Users of a tool cart hang spanners and pliers on its perforated steel end panels and move the hooks about by hand. Design the hook. Four go with each cart, so 80,000 a year.

The panel is 0.8 mm thick and upright. Its holes are 6.4 mm in diameter, 39 mm apart across and 30 mm apart in height. There is open space behind it. The hook goes in from the front without tools, and must not fall out or swing sideways when a tool is lifted off.

One hook carries 20 N. Tools hang by a ring or a hole, or rest across the hook by their jaws, and mustn't slide off when the cart rolls. The garage is damp.

A hook in one hole can swing, so this one uses two neighbouring holes. It is a single S235 wire of 3.5 mm, bent double and zinc plated.

Each end has a 12 mm tail that stands up behind the panel, a 60 degree crank through the hole, and a 20 mm stem in front. The user enters it tilted and lets it swing down. Tails and stems then lie about 0.35 mm off the sheet, front and back, and weight keeps it seated.

Below the stems the wires come together to 10 mm between centres and run out as a double arm, 24 mm straight. The tip rises about 13 mm to a closed nose, which keeps tools on and leaves no wire end in front.

With 20 N at the end of the straight arm, 32 mm out, each wire sees 320 Nmm on 4.2 mm³: 76 MPa against 235. All bends have a 5 mm centreline radius, so one bending tool serves.

CAD program (CadQuery, mm):

```python
"""Hook. One wire, doubled at the nose. Its ends are cranked through two neighbouring holes, so that it can't turn"""

from math import cos, radians, sin
import cadquery as cq

PEG_ACROSS = 39
HOOK_D, HOOK_R, HOOK_CRANK, HOOK_TAIL = 3.5, 5, 60, 12
HOOK_BENDS = [(0, HOOK_CRANK, 0), (180, HOOK_CRANK, 20), (90, 90, PEG_ACROSS / 2 - 3 * HOOK_R), (90, 90, 24), (-90, 60, 7),
              (-90, 90, 0)]
HOOK_START = (HOOK_R * (1 - cos(radians(HOOK_CRANK))), PEG_ACROSS / 2, HOOK_R * sin(radians(HOOK_CRANK)) + HOOK_TAIL)

start = cq.Plane(HOOK_START, xDir=(-1, 0, 0), normal=(0, 0, -1))
end = start.location * cq.Location((0, 0, HOOK_TAIL))
path = [cq.Edge.makeLine(cq.Vector(HOOK_START), cq.Vector(end.toTuple()[0]))]
for turn, angle, straight in HOOK_BENDS:
    end = (end * cq.Location((0, 0, 0), (0, 0, 1), turn) * cq.Location((HOOK_R, 0, 0), (0, 1, 0), angle)
           * cq.Location((-HOOK_R, 0, 0)))
    line = path[-1]
    path.append(cq.Edge.makeTangentArc(line.endPoint(), line.tangentAt(1), cq.Vector(end.toTuple()[0])))
    if straight:
        end = end * cq.Location((0, 0, straight))
        path.append(cq.Edge.makeLine(path[-1].endPoint(), cq.Vector(end.toTuple()[0])))

half = cq.Workplane(start).circle(HOOK_D / 2).sweep(cq.Wire.assembleEdges(path))
hook = half.union(half.mirror("XZ"), clean=False)

result = hook
```
